Inside a robot's head, one carrier holds the face display, a camera and a row of microphones: 181 g together, nodding at 60° a second. We build 100 heads a year.

Work from the carrier's middle, looking at the face. Behind it stand four spacers with M3 threads, on 176 × 44 mm. In front:
- display, 165 × 100 mm, centred 2 mm up, M3 threads on 110 × 72 mm;
- camera, 56 mm down, M2 threads 11 mm to each side, with a 9 × 6 mm socket that stands 8.5 mm out of its back;
- microphones, 57 mm up, M2 threads 30 mm to each side.

The plugs of display and microphones go in at the middle of their backs; the camera's goes into its socket from the side. The curved visor leaves a half height of 71 mm in the middle, 69 at 38 mm out, 65 at 62 and 57 at 94.

All three units are light and can sit on one flat face, so a flat plate is enough. It is laser-cut from 2 mm 5052 sheet, which needs no tool and no coating indoors. The sheet is thin enough for an M3 × 6 screw from behind to reach 4 mm into the display.

The outline follows the visor. A plain rectangle of 186 × 132 mm would hold every screw, but its corners stand 66 mm high where the visor leaves 57. So three rectangles overlap: 186 × 56 mm for the spacers, 124 × 86 for the display's screws, and 76 × 132 for camera and microphones. Their corners have a 3 mm radius.

Three windows make room for plugs and sockets: 26 × 16 mm behind the display, and 14 × 8 mm behind each of the others. The camera's deep socket sits in its window. Screw holes are 3.4 mm for M3 and 2.4 mm for M2.

CAD program (OpenSCAD, mm):

```openscad
// Face plate. It carries the face display, the camera and the microphones.

$fn = 96;

function grid(dx, dy) = [for (j = [-1, 1], i = [1, -1]) [i * dx / 2, j * dy / 2]];
function pair(x) = [[x, 0], [-x, 0]];

FACE_Z = 2;
CLEAR_2 = 2.4;
CLEAR_3 = 3.4;
FACE_DISPLAY_HOLES = grid(110, 72);
FACE_DISPLAY_WAY = [26, 16];
FACE_PLATE_T = 2;
FACE_PLATE_HOLES = grid(176, 44);
FACE_PLATE = [[186, 56], [124, 86], [76, 132]];  // three rectangles, one over another
FACE_CAMERA_Z = -56;
FACE_CAMERA_HOLES = pair(11);
MICROPHONE_Z = 57;
MICROPHONE_HOLES = pair(30);
SMALL_WAY = [14, 8];  // for the camera and for the microphones
CORNER_R = 3;


module holes(points, d) {
    for (p = points)
        translate(p) circle(d = d);
}

module way(size) {
    offset(r = CORNER_R)
        square(size - 2 * [CORNER_R, CORNER_R], center = true);
}

// Inner and outer corners are both rounded.
module outline() {
    offset(r = CORNER_R)
        offset(r = -2 * CORNER_R)
            offset(delta = CORNER_R)
                for (size = FACE_PLATE)
                    square(size, center = true);
}

linear_extrude(height = FACE_PLATE_T)
    difference() {
        outline();
        holes(FACE_PLATE_HOLES, CLEAR_3);
        translate([0, FACE_Z]) {
            way(FACE_DISPLAY_WAY);
            holes(FACE_DISPLAY_HOLES, CLEAR_3);
        }
        translate([0, FACE_CAMERA_Z]) {
            way(SMALL_WAY);
            holes(FACE_CAMERA_HOLES, CLEAR_2);
        }
        translate([0, MICROPHONE_Z]) {
            way(SMALL_WAY);
            holes(MICROPHONE_HOLES, CLEAR_2);
        }
    }
```
